When the last screw comes out of a cabinet's service panel, the panel must not drop on the technician's feet. Two of your parts on its back should hold it until it is lifted away.

The panel is 1.9 mm sheet steel and weighs about 4.5 kg. Take the back of its sheet as x = 0. Behind it the cabinet has two fixed ears, 14 mm wide, cut from 1.2 mm sheet. Each ear's front is at x = 23.8 and its back at x = 25.0; its top edge is y = 0.

The panel can rise by only 3 mm in its opening, and must come free within that. A foam seal pushes it outward. While the screws are in, they alone place the panel, so your part must not touch the ear then. They are M5, in 6 mm holes in the panel. We need 1600 a year.

The panel needs a support that reaches over the ear and catches behind it. A flat L-shaped hook does this without bends. It is cut by laser from 6.35 mm S235, tumbled, and welded on edge to the panel.

It is welded on so that its arm runs 0.8 mm above the ear when the screws are in the middle of their holes. They have 0.5 mm of play each way there, which leaves at least 0.3 mm; with a gap of only 0.3 mm to begin with, the panel could be screwed tight while its hooks still rest on the ears. The nose starts at x = 25.6, which leaves 0.6 mm behind the ear, and reaches 1.7 mm below the ear's top, or 2.5 mm once the panel hangs on its hooks. Lifting the panel by 2.5 mm frees it, within the 3 mm available, and the foam can't push it off before that.

The arm is 10 mm high. Half the panel's weight, 22 N, acts 24.4 mm from the weld: 540 N mm on a section modulus of 106 mm³ is 5 MPa. The height mainly gives length for the weld on thin sheet. The nose is 6 mm thick, and its upper corner is bevelled by 2 mm.

CAD program (build123d, mm):

```python
"""Panel hook. x = 0 on the back of the panel, y = 0 on the arm's underside, welded on 0.8 above the ear's top edge; lifted by the nose's depth, the panel comes off."""

import math
from build123d import *

Z = Vector(0, 0, 1)


def chamfered(points):
    """A polygon whose corners with a third number are broken by that much."""
    out = []
    for before, p, after in zip(points[-1:] + points[:-1], points, points[1:] + points[:1]):
        if len(p) == 2:
            out.append(p)
            continue
        for q in (before, after):
            f = p[2] / math.dist(p[:2], q[:2])
            out.append((p[0] + (q[0] - p[0]) * f, p[1] + (q[1] - p[1]) * f))
    return out


def polygon(points, plane=Plane.XY):
    return Face(Wire.make_polygon([plane.from_local_coords(p) for p in chamfered(list(points))]))


def flat_plate(outline, t, holes=()):
    """A flat piece from the laser: its outline, and round holes as (x, y, diameter)."""
    with BuildPart() as plate:
        extrude(outline, t, dir=Z)
        for x, y, d in holes:
            with Locations((x, y, t / 2)):
                Cylinder(d / 2, t, mode=Mode.SUBTRACT)
    return plate.part


HOOK_T, HOOK_PLAY, HOOK_NOSE = 6.35, 0.8, 1.7     # the service panel hangs on the cabinet's two ears while the screws are out; the play is more than the screws have in their holes
PANEL_POST = 25

top, behind = 10, PANEL_POST + 0.6

result = flat_plate(polygon([(0, 0), (behind, 0), (behind, -HOOK_PLAY - HOOK_NOSE), (behind + 6, -HOOK_PLAY - HOOK_NOSE), (behind + 6, top, 2), (0, top)]), HOOK_T)
```
